Bright lines are to mark the wings of a butterfly inlaid in a mandolin's top. The butterfly is dark plastic sheet, 0.8 mm thick, and slots for the lines will be cut through it. Each wing has four long lines. They start 5 mm from the butterfly's centre line, 2.5 mm apart along it, and set off at 42, 29, 13 and -3 degrees from square to it, counted from the head end. All should droop gently toward the tail.

An eyespot's window begins 42 mm from the centre line, and the lines must end before it. They are glued in and levelled with the sheet, then brushed by picks and fingers. With eight per instrument and 300 instruments, that makes 2,400 a year, so one shape for both wings would help.

At 2,400 a year, the vein should need hardly any work. It is a length of flat nickel silver wire, 0.5 mm wide and 0.8 mm deep, the full thickness of the sheet. It stays bright under fingers and levels cleanly.

The shape is one plain bend: 1 mm straight, 25 mm of arc at 80 mm radius, then 1 mm straight. That turns it by 18 degrees, enough to see the droop. All four directions use the same piece. Because the section is the same from both faces, turning it over gives the mirrored curve for the other wing.

Its length of 27 mm brings the ends to about 32 mm from the centre line at most, which leaves around 10 mm before the eyespot.

The model, in CadQuery:

```python
"""Long vein."""

from math import cos, sin
import cadquery as cq

INLAY_T = 0.8
WIRE_W, WIRE_LEG = 0.5, 1
WIRES = {"Long vein": [(25, -80)]}  # length and radius of each arc

length, radius = WIRES["Long vein"][0]
turn = length / radius
half = WIRE_W / 2


def wire_point(angle, side, leg=0):
    """Point beside the arc's centreline (side > 0 is left), then leg further along the tangent."""
    r = radius - side
    return (
        WIRE_LEG + r * sin(angle) + leg * cos(angle),
        radius - r * cos(angle) + leg * sin(angle),
    )


result = (
    cq.Workplane("XY")
    .workplane(offset=-INLAY_T / 2)
    .moveTo(0, -half)
    .lineTo(WIRE_LEG, -half)
    .threePointArc(wire_point(turn / 2, -half), wire_point(turn, -half))
    .lineTo(*wire_point(turn, -half, WIRE_LEG))
    .lineTo(*wire_point(turn, half, WIRE_LEG))
    .lineTo(*wire_point(turn, half))
    .threePointArc(wire_point(turn / 2, half), (WIRE_LEG, half))
    .lineTo(0, half)
    .close()
    .extrude(INLAY_T)
)
```
